A lever pushes the valve's carriage through an adjustable link, and this pin is the joint between the two. The link ends in a round fork, 13 mm in diameter with a 6.4 mm slot; the lever is a 6 mm plate within it. Both are stainless steel, bored 6.03 mm.

With the gate locked the joint carries about 460 N. It turns through about 150° on each stroke, slowly, in high vacuum and without ordinary grease. Bakes reach 150 °C.

The fitter takes the pin out whenever the link's length is set, so it must come out and go back with simple tools and without damage. The case walls lie 14.5 mm to either side of the fork's centre, and nothing may touch them. Quantity: 300 a year.

Stainless steel turning on stainless steel tends to seize in vacuum, so the pin itself is the bearing material: aluminium bronze CuAl10, turned from bar. At 6 mm diameter, 460 N gives 460 / (6 × 6) ≈ 13 MPa on the lever's plate and 8 MPa in double shear.

Because it must come out, nothing is pressed. A head 9 mm across and 1.5 mm thick stops it on one side of the fork. On the other a groove of 5 mm diameter takes a standard DIN 6799 clip. The groove starts 13.2 mm under the head, which leaves 0.2 mm of play over the 13 mm fork, and it lies outside the loaded length.

The shank is 16 mm long, so about 2 mm stands behind the clip to support the groove. With the head seated, the ends lie 8 and 9.5 mm from the fork's centre, well clear of the walls. A small taper at the tip finds the holes.

CAD program (OpenSCAD, mm):

```openscad
// Knee pin. Comes out, so that the lower link can be set.

$fn = 96;

PIN = 6;
HEAD_D = 9;
HEAD_T = 1.5;
ROD_D = 13;
E_GROOVE_D = 5;
E_GROOVE_W = 0.75;
KNEE_GROOVE = ROD_D + 0.2;
eps = 0.01;

// A solid of revolution about z through (radius, z) corners.
module turned(corners) {
    rotate_extrude()
        polygon(corners);
}

module ring(outside, bore, length) {
    difference() {
        cylinder(d = outside, h = length);
        translate([0, 0, -eps])
            cylinder(d = bore, h = length + 2 * eps);
    }
}

// Section of a headed pin, from its tip to its head, which bears on z = 0.
function stud(d, end) = concat(
    [[0, end[0][1]]],
    end,
    [[d / 2, 0], [HEAD_D / 2, 0], [HEAD_D / 2, -HEAD_T], [0, -HEAD_T]]
);

function tip(d, z) = [[d / 2 - 0.3, z], [d / 2, z - 0.6]];

KNEE_PIN = stud(PIN, tip(PIN, ROD_D + 3));

difference() {
    turned(KNEE_PIN);
    translate([0, 0, KNEE_GROOVE])
        ring(HEAD_D, E_GROOVE_D, E_GROOVE_W);
}
```
